Where a robot's cable harness, 15 mm thick, enters the hollow pivot of the elbow, it must be protected from the metal edge and tied down so that the joint bends it and does not twist it. The pivot has a 46 mm bore and is 55 mm outside, where its bearing's inner ring ends flush with its end face. It turns 180° inside a fixed 66 mm hole that ends 4 mm beyond that face; beside the hole, 34 mm from the axis, a fixed boss stands 12 mm beyond the face, and a cover lies 38 mm beyond it. The tip of an M3 screw can enter the bore 16.2 mm below the face, and the harness must be held 27 mm from the axis, 145° counterclockwise from that screw as seen from outside, lying square to the axis; 300 are needed a year.

One piece does both jobs: a liner in the bore and a saddle beside it. The liner is 45.6 mm outside and 43 mm inside, so it drops in and takes little of the cable's room. It reaches 22 mm down, and its mouth is chamfered by 1.5 mm where the harness dives in.

A 59 mm collar, 2 mm thick, rests on the pivot's end and laps the bearing's inner ring, which turns with it, by 2 mm. The saddle, 8 × 12 mm, rises from it to 16 mm, which lifts the harness clear of the fixed hole's edge and carries it 4 mm above the boss. A 5 × 2 mm slot runs through it radially, so a tie wraps the harness squarely. The saddle's rounded corners stay about 2 mm inside the 66 mm hole as it turns.

A 3.2 mm side hole takes the screw's tip, which both keeps and clocks the guide. I sinter it in PA12: the shape needs no tool at 300 a year, and nylon is kind to cable braid.

CAD program (CadQuery, mm):

```python
"""Cable guide."""

import cadquery as cq

LEAD = 0.5
CLEAR = {3: 3.4}
GUIDE_GAP = 0.2
TIE_SLOT = (2, 5)

seat, bore, deep = 46, 43, 22
collar, collar_high = 59, 2
r, angle = 27, -35
wide, long, high = 8, 12, 16
screw = 16.2
outside = seat - 2 * GUIDE_GAP

saddle = (
    cq.Workplane("XY", origin=(r, 0, collar_high / 2))
    .rect(wide, long)
    .extrude(high - collar_high / 2)
    .edges("|Z")
    .fillet(3)
    .faces(">Z")
    .edges()
    .fillet(2)
)
tie = cq.Workplane("XY", origin=(r, 0, high - 3.5)).box(2 * wide, TIE_SLOT[1], TIE_SLOT[0])
saddle = saddle.cut(tie).rotate((0, 0, 0), (0, 0, 1), angle)

ring = (
    cq.Workplane("XZ")
    .polyline([
        (bore / 2, -deep + 0.4),
        (bore / 2 + 0.4, -deep),
        (outside / 2 - 0.4, -deep),
        (outside / 2, -deep + 0.4),
        (outside / 2, 0),
        (collar / 2, 0),
        (collar / 2, collar_high - LEAD),
        (collar / 2 - LEAD, collar_high),
        (bore / 2 + 1.5, collar_high),
        (bore / 2, collar_high - 1.5),
    ])
    .close()
    .revolve(360, (0, 0, 0), (0, 1, 0))
)

# the tip of a screw clocks and keeps it
screw_hole = (
    cq.Workplane("YZ", origin=(0, 0, -screw))
    .circle((CLEAR[3] - GUIDE_GAP) / 2)
    .extrude(-seat)
)

result = saddle.union(ring).cut(screw_hole)
```
